- Needed: 2400 a year, for forks whose tray must sink onto its own rollers when loaded.
- Heights are from the carriage's face, with the tray up.
- A screw with an 8 mm shoulder stands on that face. Its 13 mm head begins at height 40 and holds the tray down.
- The tray ends in a steel bar 6 thick, at height 34 to 40, with a 14 bore round the screw.
- A coil spring, 24 outside and 19 inside, stands round the screw and must push the bar up from height 33, with 120 to 225 N.
- The part guides the bar on the screw, seats the spring, and stops the bar after 12 of travel.
- The stop may take a quarter of a 4.9 kN fork load.
- The tray's two ends, 1017 apart, may sink separately.

Guide, spring seat and stop all lie round one screw, so one turned piece does all three. Brass slides on the hard screw without grease and cuts fast from bar.

The top 6 is turned to 14.04 and pressed into the bar. Below it a collar of 24 diameter, 1 thick, bears on the bar's underside. It seats the spring and passes the stop's force into the bar, so the press fit carries neither. But the screw's 13 head would slip through the bar's 14 bore and bears on the bush alone, so when the tray is pushed up, only the press fit holds it down. With 0.04 of interference and a friction of 0.1 it grips with about 2 kN.

The 14 barrel hangs inside the spring with 2.5 to spare all round. It ends at height 12, so it lands on the carriage after exactly that travel. At 1.2 kN its end face bears about 16 MPa.

The bore is 8.6. If one end of the tray sinks by 12 and the other doesn't, it tilts by 0.7 degrees, which takes 0.33 over the bush's 28 length. A close bore would jam.

The part in FreeCAD (millimetres):

```python
"""Float bush."""

import FreeCAD as App
import Part
from FreeCAD import Vector

LEAD_IN = 0.5
FLOAT_TRAVEL = 12
SPRING_D = 24
SPRING_FITTED = 33
FLOAT_SHOULDER, FLOAT_BUSH_D, FLOAT_BORE = 40, 14, 8.6
SPRING_BAR = (120, 24, 6)


def half_section(*corners):
    """Corners (radius, z), to be revolved about z."""
    points = [Vector(x, 0, z) for x, z in corners]
    return Part.Face(Part.makePolygon(points + points[:1]))


r, press, top = FLOAT_BUSH_D / 2, FLOAT_BUSH_D / 2 + 0.02, FLOAT_SHOULDER
bush = half_section(
    (FLOAT_BORE / 2, FLOAT_TRAVEL),
    (r - LEAD_IN, FLOAT_TRAVEL),
    (r, FLOAT_TRAVEL + LEAD_IN),
    (r, SPRING_FITTED),
    (SPRING_D / 2, SPRING_FITTED),
    (SPRING_D / 2, top - SPRING_BAR[2]),
    (press, top - SPRING_BAR[2]),
    (press, top - LEAD_IN),
    (r - LEAD_IN, top),
    (FLOAT_BORE / 2, top),
).revolve(Vector(0, 0, 0), Vector(0, 0, 1), 360)

result = bush
Part.show(result)
```
